Locks a valve lever at both ends of its swing, and frees it when a hand closes round the lever. Datum: centre of the hub's underside; x along the lever, z up, mm.

- Lever: hollow from x = 10.8 and open below, 15 wide inside at its foot, narrowing to 8 within x = 21. Its sides lean in 2° each, to about 11.5 apart at the top of the roof. Its arched roof, 48.5 high, is slotted from x = 58 to 117. Up to x = 20 a flat ceiling at z 6.4 stops the pressed key.
- Pivot: 3 mm spring pin across the lever at x 41, z 20.5.
- Fixed boss below: top at z −1.5, with notches 8 wide, floor at −4.5, between x 12.7 and 19.7.
- Spring: 7 across, from x 24.6, z 15.7 in the lever, pushing 45° down and away from the hub; 11 long and 20 N when latched, 10 N/mm.
- Release: at most 40 N. After that it bears a 300 N grip.
- Knocks: 1.4 kN sideways at the notch.
- Gloves, salt water; 9,000 a year.

A rocker does it in one piece: a fin out of the lever's slot on one side of the pin, a nose over the notch on the other. Pressing the fin through 9.5° lifts the nose about 3.9 mm, enough to leave a 3 mm notch. The spring then gives 45 N on a 15 mm arm, or about 15 N at the fin's middle.

At 9,000 a year I pressure die cast it in A380 and paint it. The fin is cored from below to even out the walls.

The nose is 7.4 mm wide, so the lever's narrow cheeks guide it right above the notch and pass knocks straight into it. Behind, the key widens to 14.3 mm. There the spring's seat has flat, drafted flanks, which leave the die and keep about 2.5 mm of wall on each side.

The pressed fin still stands proud and takes the whole grip. I expect just under 150 MPa at 300 N, against a yield of 160, so this must be tested.

The model, in CadQuery:

```python
"""Latch key."""

import cadquery as cq

BOSS_Z = 64
NOTCH_DEPTH = 3
HUB_Z = 65.5
LEVER_L = 125
TAPER_U = 3
DRAFT_IN = 2
PIN = (41, 20.5)
KEY_HOLE = 3.3  # the spring pin bulges between the cheeks
KEY_W, FIN_HIGH, FIN_LOW, FIN_R = 14.6, (107, 70.5), (59.6, 52.5), 80
NOSE_W, NOSE_END, NOSE_Z = 7.4, 24.7, BOSS_Z - NOTCH_DEPTH - HUB_Z
KEY_BELLY = [(14.8, -1.6), (16.2, NOSE_Z), (19.5, NOSE_Z), (24, -3.3), (36.5, 9), (44, 17.3), (62, 29.5), (108, 44.5)]
KEY_BACK = [(59, 35.5), (38.5, 25.5), (30, 15.8), (22.7, 3), (15.3, 1.8)]
FIN_CORE, FIN_CORE_W = [(63, 25), (104.5, 25), (102.5, 64), (85, 60.5), (64.5, 49)], 7.2
SPRING_D = 7
SPRING_ARM, SPRING_SUNK, SPRING_LEAN = 15, 2.8, 45
KEY_FLARE = 0.7
POCKET_R, POCKET_H, POCKET_SHIFT, POCKET_REACH = SPRING_D / 2 + 0.2, 8, 3.8, SPRING_D / 2 + 6.3  # floor and mouth of the spring's seat
FLOOR_RUN, MOUTH_RUN = 0.3, 5.6  # lengths of the flat flanks in the key's seat
SPRING_SEAT = cq.Location((PIN[0], 0, PIN[1]), (0, 1, 0), -SPRING_LEAN) * cq.Location((-SPRING_ARM, 0, -SPRING_SUNK))


def drafted(half_plan, draft, foot, height=85):
    """A plan, symmetric about x, drawn upward with draft."""
    return (
        cq.Workplane("XY", origin=(0, 0, foot))
        .polyline([(u, -v) for u, v in half_plan] + half_plan[::-1])
        .close()
        .extrude(height, taper=draft)
    )


def key_pocket():
    """The spring's seat in the key: flat, drafted flanks let it leave the die between narrow walls"""
    floor, mouth = (0, 0, POCKET_R, FLOOR_RUN, POCKET_R), (POCKET_H, POCKET_SHIFT, POCKET_REACH, MOUTH_RUN, SPRING_D / 2 + KEY_FLARE)
    outlines = [
        cq.Workplane("XY", origin=(0, 0, height))
        .moveTo(shift, half)
        .ellipseArc(reach, half, 90, 270)
        .lineTo(shift + run, -half)
        .threePointArc((shift + run + half, 0), (shift + run, half))
        .close()
        .val()
        for height, shift, reach, run, half in (floor, mouth)
    ]
    return cq.Solid.makeLoft(outlines)


def fin_core():
    return (
        cq.Workplane("XZ", origin=(0, KEY_W, 0))
        .polyline(FIN_CORE)
        .close()
        .extrude(2 * KEY_W)
        .intersect(drafted([(0, FIN_CORE_W / 2), (LEVER_L, FIN_CORE_W / 2)], DRAFT_IN, FIN_CORE[0][1]))
        .edges("not <Z")
        .fillet(0.8)
    )


def key_casting():
    """A rocker: pressing its fin lifts its nose out of the notch."""
    plan = [(5, NOSE_W / 2), (NOSE_END, NOSE_W / 2), (NOSE_END + TAPER_U, KEY_W / 2), (LEVER_L, KEY_W / 2)]
    return (
        cq.Workplane("XZ", origin=(0, KEY_W, 0))
        .polyline([FIN_LOW, *KEY_BACK, *KEY_BELLY, FIN_HIGH])
        .radiusArc(FIN_LOW, -FIN_R)
        .close()
        .extrude(2 * KEY_W)
        .edges("|Y")
        .edges(">>Z[-1] or >>Z[-2]")
        .fillet(5)
        .intersect(drafted(plan, DRAFT_IN, NOSE_Z))
        # the curved rims along the top of the fin
        .edges("not %LINE")
        .filter(lambda e: e.Center().z > FIN_LOW[1] - 3)
        .fillet(1.5)
        .cut(fin_core())
        .cut(cq.Workplane(obj=key_pocket().moved(SPRING_SEAT)))
    )


pin_hole = cq.Workplane("XZ", origin=(PIN[0], KEY_W, PIN[1])).circle(KEY_HOLE / 2).extrude(2 * KEY_W)

result = key_casting().cut(pin_hole)
```
